Design the rotor that carries an indexer's eight cam rollers and turns its table. Heights are from the level of the roller axes, radii from the rotor's axis.

- Rollers: on studs 22 x 26 mm, 45 degrees apart. Each stud's 32 mm collar seats at radius 84. A groove in the stud, 1.5 mm deep and 13.5 to 20 mm behind the collar, is there for securing it.
- Cam: its throat leaves a radius of 88.5 free.
- Bearings: cups 150 mm outside, 20 wide, at −45.5 to −25.5 and 115.5 to 135.5, pushed towards each other.
- Fixed post inside: 110 mm.
- Table: seats at 110, 170 register, eight M10 screws from below on 202, one 10 mm dowel at radius 101.

A roller takes 10.7 kN at radius 99. The table adds 14.7 kN sideways and 10.8 kN down. The lower bearing runs in oil that must rise inside; the upper has grease that needs a way out when renewed. 300 per year.

The follower bores decide this part. Their spacing goes straight into the table's accuracy, so all eight are indexed in one set-up. The studs are pressed in and loaded on one side, then the other, so I use a quenched and tempered 42CrMo4 ring. It is turned, and the bearing seats are ground.

The body is 172 mm across, 2.5 mm inside the cam's throat. With a 110.6 mm bore the wall is 30.7 mm, enough for the 26 mm stud. Spot faces of 34 mm give each collar a flat seat. A set screw slants in at 45 degrees from outside to the groove, so a stud can be secured with the bearings in place.

The cups sit in 20 mm deep seats with 0.05 mm interference, against inner shoulders. The narrow bore between them leaves only a small gap round the post and so keeps grease from oil.

A 226 x 15 mm flange takes the table screws. A 6 mm vent lets air out as oil rises, and an 8 mm slanting hole drains spent grease from under the upper bearing.

The model, in CadQuery:

```python
"""Turret. z = 0 is its lower end, 45.5 mm below the roller axes.

AXIS_Z, AIR_Z, TABLE_Z and the like are heights above the indexer's base.
"""

from math import radians, tan
import cadquery as cq

AXIS_Z = 120
STOPS = 8
STEP = 360 / STOPS
SLIP = 0.03
CUP_TIGHT = 0.05
BREAK = 1
SCREWS = 8
CLEAR_D = 11
UNDER_REAM = 1
BETWEEN = 180 / SCREWS
PAD_Z = 32
OUTPUT_BEARING = (110, 150, 25, 25, 20, 1.5)
ROLLER_AT = 87
RIB_W = 3
STUD_D = 22
STUD_AT = ROLLER_AT - RIB_W
SPOT_FACE_D = 34
STUD_GROOVE = 1.5
SET_AT = 64
SET_D, SET_L, SET_SEAT_D, SET_SEAT_AT = 6, 20, 8, 22  # ISO 4027, at 45 degrees from outside into the corner of the stud's groove
NIPPLE_ANGLE = 56
COLUMN_TOP = 263
SHOULDER_AT = 35
SHIM_T = 2.5
TURRET_D, CAGE_D, CAGE_ROOM, REGISTER_D = 172, 141, 4, 170
TURRET_BORE = 110.6
OUTLET_D, OUTLET_L, OUTLET_AT, OUTLET_SLANT, OUTLET_SEAT_D = 8, 28, 63, 40, 10  # spent grease leaves under the upper bearing
AIR_Z = 165  # the air leaves the turret here as the oil rises through the lower bearing
TABLE_Z, FLANGE_D, FLANGE_T, FLANGE_CIRCLE = 230, 226, 15, 202
DOWEL_D = 10
DOWEL_SINK = 10
VENT_D = 6
LOWER_Z, UPPER_Z = PAD_Z + SHOULDER_AT + SHIM_T, COLUMN_TOP - SHIM_T
CUP_SET_BACK = OUTPUT_BEARING[2] - OUTPUT_BEARING[4]
TURRET_Z = LOWER_Z + CUP_SET_BACK
TURRET_L = UPPER_Z - CUP_SET_BACK - TURRET_Z
STUD_POINT = cq.Location((STUD_AT, 0, AXIS_Z - TURRET_Z), (0, 90, 0))
SET_POINT = cq.Location((SET_AT, 0, AXIS_Z - TURRET_Z + STUD_D / 2 - STUD_GROOVE), (0, 45, 0))
GREASE_OUTLET = cq.Location((0, 0, 0), (0, 0, NIPPLE_ANGLE)) * cq.Location(
    (OUTLET_AT, 0, TURRET_L - OUTPUT_BEARING[4] - CAGE_ROOM), (0, 180 - OUTLET_SLANT, 0))
AIR_VENT = cq.Location((TURRET_D / 2, 0, AIR_Z - TURRET_Z), (0, 90, 0))


def turned(*section):
    """Revolves a half section of (diameter, z) corners about z."""
    return (
        cq.Workplane("XZ")
        .polyline([(d / 2, z) for d, z in section])
        .close()
        .revolve(360, (0, 0, 0), (0, 1, 0))
    )


def reamed_hole(d, depth):
    """The room of a reamed hole under z = 0, with its drilled end."""
    core, end = d - 0.2, depth + UNDER_REAM
    return turned((0, 0), (d, 0), (d, -depth), (core, -depth), (core, -end), (0, -end - core / 2 * tan(radians(20))))


def stepped_hole(location, d, depth, seat_d, seat_depth):
    """The room of a hole below its seat at the location, and of the wider seat above it."""
    plane = cq.Plane(location)
    seat_room = cq.Workplane(plane).circle(seat_d / 2).extrude(seat_depth)
    return cq.Workplane(plane).circle(d / 2).extrude(-depth).union(seat_room)


def at_stops(tool):
    """Repeats a tool about z, midway between the stops."""
    return (
        cq.Workplane("XY")
        .polarArray(0, STEP / 2, 360, STOPS)
        .eachpoint(lambda loc: tool.val().moved(loc))
    )


seat, cup, face = OUTPUT_BEARING[1], OUTPUT_BEARING[4], TABLE_Z - TURRET_Z
mouth = [(TURRET_BORE, cup + CAGE_ROOM), (CAGE_D, cup + CAGE_ROOM), (CAGE_D, cup), (seat - CUP_TIGHT, cup),
         (seat - CUP_TIGHT, BREAK), (seat + 2 * BREAK, 0)]
turret = turned(
    *mouth, (TURRET_D - 2 * BREAK, 0), (TURRET_D, BREAK), (TURRET_D, face - FLANGE_T), (FLANGE_D, face - FLANGE_T),
    (FLANGE_D, face), (REGISTER_D - SLIP, face), (REGISTER_D - SLIP, TURRET_L - BREAK), (REGISTER_D - 2 * BREAK, TURRET_L),
    *[(d, TURRET_L - z) for d, z in reversed(mouth)])

stud = stepped_hole(STUD_POINT, STUD_D, STUD_AT / 2, SPOT_FACE_D, STUD_AT / 2)
set_screw = stepped_hole(SET_POINT * cq.Location((0, 0, SET_SEAT_AT)),
                         SET_D, SET_SEAT_AT + SET_D / 2, SET_SEAT_D, SET_L)
outlet = stepped_hole(GREASE_OUTLET * cq.Location((0, 0, OUTLET_L)),
                      OUTLET_D, OUTLET_L + OUTLET_D, OUTLET_SEAT_D, OUTLET_L + OUTLET_D)
air_vent = cq.Workplane(cq.Plane(AIR_VENT)).circle(VENT_D / 2).extrude(-TURRET_D / 2)
turret = turret.cut(at_stops(stud)).cut(at_stops(set_screw)).cut(outlet).cut(air_vent)

flange_holes = (
    cq.Workplane("XY", origin=(0, 0, face))
    .polarArray(FLANGE_CIRCLE / 2, BETWEEN, 360, SCREWS)
    .circle(CLEAR_D / 2)
    .extrude(-FLANGE_T)
)
dowel = reamed_hole(DOWEL_D, DOWEL_SINK).translate((FLANGE_CIRCLE / 2, 0, face))
dowel_vent = (
    cq.Workplane("XY", origin=(FLANGE_CIRCLE / 2, 0, face))
    .circle(VENT_D / 2)
    .extrude(-FLANGE_T)
)
turret = turret.cut(flange_holes).cut(dowel).cut(dowel_vent)

result = turret
```
